This piece insulates the board-side half of a small motor core from its winding, and brings the two wire ends to the driver board. Datum: the core's end face and the motor's axis.

The core is 8.4 mm high. Its four slots lie between radii 5.6 and 8.4, with teeth 3 wide and mouths 1.6 wide. A second cap comes in from the far end and insulates the other half. Each tooth takes 22 turns of 0.315 mm wire, laid by a flyer under tension.

The board's near face is 3.9 from the core, and the board is 0.8 thick. Two bought pins, 0.6 in diameter and 4.5 long, pass through its holes at radius 8.7, in line with two opposite teeth, and are soldered there. They must not touch the core. A magnet with a bore radius of 9.8 spins round all this.

Air reaches 70 °C, and the winding is hotter. Plastic must be V-0 and cheap: 1,000,000 a year.

Insulation, wire guide and pin holder can all be one moulding. I use PPS-GF40, injection moulded round the two pins. It is V-0, fills 0.6 mm walls and stands about 200 °C for long. PA6 V0 flows into such walls too and is cheaper, but at full speed I expect it to last only in air up to about 55 °C, 15 °C short of the need. At under 1 g apiece, PPS-GF40 adds less than a cent. The price is brittleness: the skirts must enter the slots straight, or they may crack. The model below has the finished sizes; the mould is cut larger by this resin's small shrinkage.

Skirts line the slots to a depth of 4.15 mm, just short of the core's middle, so that they don't collide with the other cap's skirts. They taper by 0.6° to leave the mould and enter the slots easily.

On the end face, a guard 2 mm high keeps the turns from sliding outward; it is open at the slot mouths for the flyer. The inner collar is 3.9 mm high and so rests on the board. The pins stand in 1.5 mm posts at the ends of two teeth, clear of the wire's path and 0.35 mm inside the magnet. They start 0.7 mm from the steel and end 0.5 mm beyond the board.

CAD program (CadQuery, mm):

```python
"""Lower bobbin. Its two posts stand on the guards at the ends of two teeth, out of the wire's way; the pins stop short of the steel.

Moulded in PPS-GF40. These are finished sizes; the mould adds the shrinkage.
"""

from math import cos, radians, sin, tan
import cadquery as cq

POLES, SHEETS, SHEET_T, STACK_Z = 4, 24, 0.35, 8.9
CORE_R = 5.6
SHOE_R = 8.4
POLE_W = 3
SLOT_MOUTH = 1.6
STATOR_R = 9.5
LINER = 0.6
SKIRT = 4.15
GUARD_H = 2
COLLAR_R = 5.4
PIN_D, PIN_L, PIN_Z, PIN_R, PIN_ANGLES, POST_D = 0.6, 4.5, 3.7, 8.7, (90, 270), 1.5
BOARD_T = 0.8
BOARD_Z = 4.2
STACK_H = SHEETS * SHEET_T
PIN_INSET = STACK_Z - PIN_Z - PIN_L


def polar(r, angle):
    return r * cos(radians(angle)), r * sin(radians(angle))


PINS = [polar(PIN_R, angle) for angle in PIN_ANGLES]


def ring(outside, bore, length, z=0):
    return cq.Workplane("XY", origin=(0, 0, z)).circle(outside / 2).circle(bore / 2).extrude(length)


def slots(inset):
    """The four winding slots and their mouths, less a liner of thickness `inset`."""
    pole_w = POLE_W + 2 * inset
    mouths = (
        cq.Workplane("XY")
        .polarArray(SHOE_R + 0.2, 45, 360, POLES)
        .rect(2.4, SLOT_MOUTH)
        .extrude(STACK_H, both=True)
    )
    return (
        cq.Workplane("XY")
        .circle(SHOE_R - inset)
        .circle(CORE_R + inset)
        .extrude(STACK_H, both=True)
        .cut(cq.Workplane("XY").box(2 * STATOR_R, pole_w, 2 * STACK_H))
        .cut(cq.Workplane("XY").box(pole_w, 2 * STATOR_R, 2 * STACK_H))
        .union(mouths)
    )


def skirts():
    """The tapered blocks that fill the slots, before they are hollowed out."""
    draft = SKIRT * tan(radians(0.6))
    body = (
        cq.Workplane("XZ")
        .polyline([(CORE_R, 0), (SHOE_R, 0), (SHOE_R - draft, -SKIRT), (CORE_R + draft, -SKIRT)])
        .close()
        .revolve(360, (0, 0), (0, 1))
    )
    half = POLE_W / 2
    for plane in ("XZ", "YZ"):
        pole = (
            cq.Workplane(plane)
            .polyline([(-half, 0), (half, 0), (half + draft, -SKIRT), (-half - draft, -SKIRT)])
            .close()
            .extrude(STATOR_R, both=True)
        )
        body = body.cut(pole)
    return body


def bobbin(collar):
    """An end cap of the stack: it lies on z = 0, and its tapered skirts line the slots down to the stack's middle."""
    return (
        ring(2 * SHOE_R + 0.4, 2 * COLLAR_R, LINER)
        .union(ring(2 * SHOE_R + 0.4, 2 * (SHOE_R - LINER), GUARD_H, LINER))
        .union(ring(2 * (CORE_R + LINER), 2 * COLLAR_R, collar, LINER))
        .union(skirts())
        .cut(slots(LINER))
    )


posts = cq.Workplane("XY").pushPoints(PINS).circle(POST_D / 2).extrude(LINER + GUARD_H)
pins = cq.Workplane("XY", origin=(0, 0, PIN_INSET)).pushPoints(PINS).circle(PIN_D / 2).extrude(PIN_L)

result = bobbin(STACK_Z - LINER - BOARD_Z - BOARD_T).union(posts).cut(pins)
```
